We need 60 of these posts a year, three for each vacuum coater. They hang a wafer ring under a rotating carrier plate. The operator lifts the ring, slides it sideways off the plate and sets it flat on a bench to load the wafer.

Take the ring's top face as the datum. The ring is 5 mm thick and has M6 holes tapped right through. The carrier's underside is 40 mm up. The carrier is 4 mm thick, with open slots 6.6 mm wide; each slot ends in a seat 10.5 mm across and 1.5 mm deep, sunk in the top face. The ring must be able to rise at least 2 mm to leave the seats. A fixed lamp pan has its rim at 52 mm, and the posts turn beneath it.

Each post carries about 4 N. It works in high vacuum near lamps, with the wafer at up to 200 °C.

The post must join the ring firmly but leave the carrier freely, so it has a thread at one end and a hook-like head at the other. It is turned from stainless 304 bar, which suits hot vacuum.

The 6 mm neck has 0.3 mm of play on each side of the slot. The head, 10 mm across and 4 mm high, drops into the 10.5 mm seat. The 10 mm body stops 3 mm under the carrier, so the ring can rise 3 mm, twice the seat's depth. Even then the head's top, at 46.5 + 3 = 49.5 mm, clears the lamp pan's rim at 52 mm.

The M6 stud is 5 mm long, the ring's own thickness, so nothing stands out below and the ring lies flat on the bench. An undercut beside the shoulder lets the body seat squarely. The body is round, so a 3 mm cross hole takes a tommy bar for tightening. At 4 N the load decides none of these sizes.

The model, in CadQuery:

```python
"""Holder post."""

import cadquery as cq

WAFER_RING_T = 5
HANGER_H = 40
SPIDER_T = 4
HOOK_SEAT = 1.5


def shank(d, length):
    tip = min(0.12 * d, 0.6)
    return [(0, -length), (d / 2 - tip, -length), (d / 2, tip - length), (d / 2, 0)]


def make_holder_post():
    """Screwed into the wafer ring; it hangs by its head in the carrier plate, here called the spider."""
    neck, head = HANGER_H - 3, HANGER_H + SPIDER_T - HOOK_SEAT
    post = (
        cq.Workplane("XZ")
        .polyline([*shank(6, WAFER_RING_T)[:-1], (3, -1.5), (2.3, -1.5), (2.3, 0), (5, 0), (5, neck), (3, neck), (3, head), (5, head), (5, head + 4), (0, head + 4)])
        .close()
        .revolve(360, (0, 0, 0), (0, 1, 0))
    )
    tommy_hole = cq.Workplane("YZ", origin=(0, 0, HANGER_H / 2)).circle(3 / 2).extrude(10, both=True)  # for a tommy bar
    return post.cut(tommy_hole)


result = make_holder_post()
```
